- Closes the underside of a floor beam in an exercise machine, so that the beam resists 1.6 kN m of twist about its length.
- The beam is an aluminium channel, open downward, with 6 mm walls, 293 mm wide inside and 73 mm deep to the middle of its deck. Plates in its ends leave 1,208 mm between them. Nothing may hang below its edges.
- Positions are from the beam's middle, x along and y across.
- Twelve M8 rail screws with 16 mm washers go in from below at x = −474, −274, −74, 126, 326 and 526, y = ±100.
- Two M5 screws with 9.5 mm heads go in at x = 260 and 300, y = −61.
- A hand must reach in at the middle to fit pedal pins at y = ±50.
- Indoor floor, wet mopping. 300 a year.

The twist runs round the closed section as a shear flow: 1,600,000 / (2 x 299 x 71) = 38 N/mm. In 3 mm sheet that is 13 MPa, so access decides the shape more than strength does.

I use 5052-H32, which welds to the channel and resists wet floors, and cut everything by laser in one flat blank of 1,206 x 291 mm. A blank of the opening's full 1,208 x 293 mm would have no clearance, and a channel that is slightly narrow, or end plates slightly too close, would keep it out. The smaller one leaves a gap of 1 mm all round, which the weld along the edges fills.

The hand window is 140 mm square with 20 mm corners. It leaves 151 mm of sheet beside it, where the shear rises to about 24 MPa, plus bending of the frame round the window, which is to be tested. One window is enough, since both pedals sit at the middle. The rail holes are 18 mm, to pass the 16 mm washers, and the other two are 12 mm, for the M5 heads and their key.

The model, in CadQuery:

```python
"""Stem belly."""

import cadquery as cq

BEAM_L = 1248
BEAM_W = 305
BEAM_T = 6
IN_W = BEAM_W - 2 * BEAM_T
TIE_T = 20
BELLY_T = 3
BELLY_GAP = 1  # all round, to go in between walls and end plates; the weld fills it
BELLY_WINDOW = 140
ROD_Y = 100
STEM_RAIL_X = 26
RAIL_SCREWS, RAIL_KEY_HOLE = [200 * k - 500 for k in range(6)], 18
SHORT_RACK_Y = -61
SHORT_RACK_SCREW = 20
CHAIR_AT = 280
BOTH = (-1, 1)


def rail_points(rail_x):
    return [(rail_x + x, s * ROD_Y) for s in BOTH for x in RAIL_SCREWS]


windows = [0]
rail_x = STEM_RAIL_X
keys = [CHAIR_AT + s * SHORT_RACK_SCREW for s in BOTH]

window_cuts = (
    cq.Workplane("XY")
    .pushPoints([(x, 0) for x in windows])
    .rect(BELLY_WINDOW, BELLY_WINDOW)
    .extrude(BELLY_T)
    .edges("|Z")
    .fillet(20)
)

result = (
    cq.Workplane("XY")
    .rect(BEAM_L - 2 * TIE_T - 2 * BELLY_GAP, IN_W - 2 * BELLY_GAP)
    .extrude(BELLY_T)
    .cut(window_cuts)
    .faces(">Z")
    .workplane(origin=(0, 0, BELLY_T))
    .pushPoints(rail_points(rail_x))
    .hole(RAIL_KEY_HOLE)
    .faces(">Z")
    .workplane(origin=(0, 0, BELLY_T))
    .pushPoints([(x, SHORT_RACK_Y) for x in keys])
    .hole(12)
)
```
